- **Job:** outer half of the turning ear on the right of a toy robot's head. It is a bright metallic accent and the part a child grips to turn the ear.
- **Datum:** the ear's axis and the joint plane with the inner half; x inward, to the robot's left, y to the robot's back, z up. The cap lies at negative x.
- **Inner half, outline at the joint:** a 30.6 mm disc on the axis, and a fin 14.6 mm wide up to z 21.5 that flares to 32.8 mm at z 37.4, measured to sharp corners; these two are rounded by 2.2 mm, which leaves the fin 29.6 mm at its widest. A 3.4 mm round pipe lies half in each piece, in front of the fin, from (y, z) = (-13.8, 4) by (-14, 21) to (-9.4, 25); after the bend it is 3.1 mm. Also half in each piece are its two 4.1 mm collars, at z 11.7 to 14.4 and 16.6 to 19.3, and a 2.4 mm round stud on top of the fin, up to z 39. Three neck ribs, 15.5 mm wide and 1.2 mm high, cross the joint at z 16, 18 and 20.
- **Location:** two 1.8 mm pins stand 1.5 mm out of the inner half at (0, 31) and (0, -9.5).
- **Loads:** 30 mN m of turning friction; 0.9 m drops onto a hard floor.
- **Use:** indoors, handled constantly. The joint is never opened.
- **Number:** 100,000 a year.

A metallic look on a light, detailed piece points to moulded ABS with vacuum-metallised gold. The joint is never opened, so it is cemented, and its faces are masked because cement should grip the plastic and not the coating.

The cap is a hollow tray with 1.4 mm walls, open at the joint plane. That plane is also the parting, so the whole inside comes off one core. The disc stands 4.6 mm out and the fin 3.3 mm. Their sides lean 2 degrees, and their edges are rounded by 1.2 and 0.7 mm for fingers and drops.

Two bosses, 4 mm across at the joint, have 1.9 mm sockets for the pins. The sockets are 1.9 mm deep, so the 1.5 mm pins cannot hold the joint open.

Ribs on neck, fin and disc, and a 6 mm button, give the relief and some grip. All of them face outward and need no slide.

The model, in CadQuery:

```python
"""Right ear cap.

The ear's axis is y = z = 0, but x counts from the robot's middle: the joint plane lies at x = -56.8, and the cap stands out toward -x.
The left cap is built first and then mirrored.
"""

from math import hypot, pi, radians, sin, tan
import cadquery as cq

DRAFT = 1.0
PIN, PIN_BOSS = 1.8, 4.0  # locating pins
EAR_X, EAR_SEAM, EAR_FIN_T, EAR_WALL = 61.4, 56.8, 6.6, 1.4
EAR_R = 15.3
EAR_FIN = [(7.3, 8), (7.3, 21.5), (16.4, 37.4)]  # half width and height, from the foot up
EAR_FIN_R = 2.2
EAR_PIPE, EAR_PIPE_R = [(-13.8, 4), (-14, 21), (-9.4, 25)], 1.7
EAR_NECK_RIBS, EAR_FIN_SLOTS, EAR_DISC_RIBS = (16, 18, 20), (25, 28, 31, 34), [(-3, 12.6), (-5.6, 11.8), (-8.2, 10.2)]
EAR_CORNER = [(8.2, 35.4), (13, 35.4), (10, 29.4), (7, 31.6)]
EAR_PINS = [(0, 31), (0, -9.5)]


def across(x):
    """A workplane across the ear's axis at x."""
    return cq.Workplane("YZ", origin=(x, 0, 0))


def cone(x, y, z, r, length, taper):
    """A round boss along +x that widens by taper."""
    return cq.Workplane(
        obj=cq.Solid.makeCone(r, r + length * tan(radians(taper)), length, cq.Vector(x, y, z), cq.Vector(1, 0, 0))
    )


def bead(a, b, r):
    """A rod with round ends, square to the ear's axis."""
    a, b = cq.Vector(a), cq.Vector(b)
    way, q = b - a, r * sin(pi / 4)
    length = way.Length
    return (
        cq.Workplane(cq.Plane(origin=a, xDir=way, normal=way.cross(cq.Vector(-1, 0, 0))))
        .moveTo(-r, 0)
        .threePointArc((-q, q), (0, r))
        .lineTo(length, r)
        .threePointArc((length + q, q), (length + r, 0))
        .close()
        .revolve(360, (0, 0), (1, 0))
    )


def ear_form(wall=0):
    """The outer half of the left ear, or the room in it."""
    seam = EAR_SEAM - bool(wall)
    disc = cone(seam, 0, 0, EAR_R - wall, EAR_X - wall - seam, -2)

    # The fin is a straight neck and a head that flares upward
    (neck, foot), (_, bend), (head, top) = EAR_FIN
    slope = (head - neck) / (top - bend)
    height = EAR_SEAM + EAR_FIN_T / 2 - wall - seam

    def half(z):
        return neck + (z - bend) * slope - wall * hypot(1, slope)

    low, high, neck_top = 16, top - wall, 30
    flare = (
        cq.Sketch()
        .polygon([(-half(low), low), (half(low), low), (half(high), high), (-half(high), high), (-half(low), low)])
        .vertices(">Y")
        .fillet(EAR_FIN_R - wall)
    )
    fin = (
        across(seam)
        .center(0, (foot + wall + neck_top) / 2)
        .rect(2 * (neck - wall), neck_top - foot - wall)
        .extrude(height, taper=2)
        .union(across(seam).placeSketch(flare).extrude(height, taper=2))
    )
    if not wall:
        disc = disc.faces(">X").edges().fillet(1.2)
        fin = fin.faces(">X").edges().fillet(0.7)
    return disc.union(fin)


def ear_half():
    face = EAR_SEAM + EAR_FIN_T / 2
    pipe = [cq.Vector(EAR_SEAM, y, z) for y, z in EAR_PIPE]
    ear = (
        ear_form()
        .union(bead(pipe[0], pipe[1], EAR_PIPE_R))
        .union(bead(pipe[1] + (pipe[2] - pipe[1]) * 0.05, pipe[2], EAR_PIPE_R - 0.15))
        .union(bead((EAR_SEAM, 0, 36), (EAR_SEAM, 0, 37.8), 1.2))
    )
    way = pipe[1] - pipe[0]
    for a in (0.45, 0.74):
        collar = cq.Workplane(cq.Plane(origin=pipe[0] + way * a, xDir=(-1, 0, 0), normal=way))
        ear = ear.union(collar.circle(EAR_PIPE_R + 0.35).extrude(way.Length * 0.16))

    ribs = (
        cq.Sketch()
        .push([(0, z) for z in EAR_NECK_RIBS])
        .rect(2 * EAR_FIN[0][0] + 0.9, 1.2)
        .reset()
        .vertices()
        .fillet(0.5)
    )
    ear = ear.union(across(EAR_SEAM).placeSketch(ribs).extrude(face + 0.45 - EAR_SEAM, taper=1))
    ear = ear.union(across(face - 0.5).polyline(EAR_CORNER).close().extrude(0.85).mirror("XZ", union=True))
    for z in EAR_FIN_SLOTS:
        ear = ear.union(bead((face - 0.2, -4, z), (face - 0.2, 4, z), 0.7))

    behind = cq.Workplane("XY").box(10, 60, 80).translate((EAR_SEAM - 5, 0, 10))
    return ear.cut(ear_form(EAR_WALL)).cut(behind)


def make_ear_cap_left():
    face = EAR_X
    pad = cq.Sketch().rect(3.4, 3.6).vertices().fillet(1.5)
    ear = (
        ear_half()
        .union(across(face - 0.5).center(0, 5.2).rect(15.4, 10.4).extrude(0.85))
        .union(across(face - 0.5).center(0, -12).placeSketch(pad).extrude(0.85))
        .union(across(face - 0.5).circle(3).extrude(1.6).faces(">X").edges().fillet(0.4))
    )
    for z, y in EAR_DISC_RIBS:
        for s in (-1, 1):
            ear = ear.union(bead((face - 0.1, s * 1.9, z), (face - 0.1, s * (y - 0.8), z), 0.8))
    for y, z in EAR_PINS:
        ear = ear.union(cone(EAR_SEAM, y, z, PIN_BOSS / 2, 2.2 if z > EAR_R else 3.5, DRAFT))
    return ear.cut(across(EAR_SEAM - 1).pushPoints(EAR_PINS).circle((PIN + 0.1) / 2).extrude(2.9))


result = make_ear_cap_left().mirror("YZ")
```
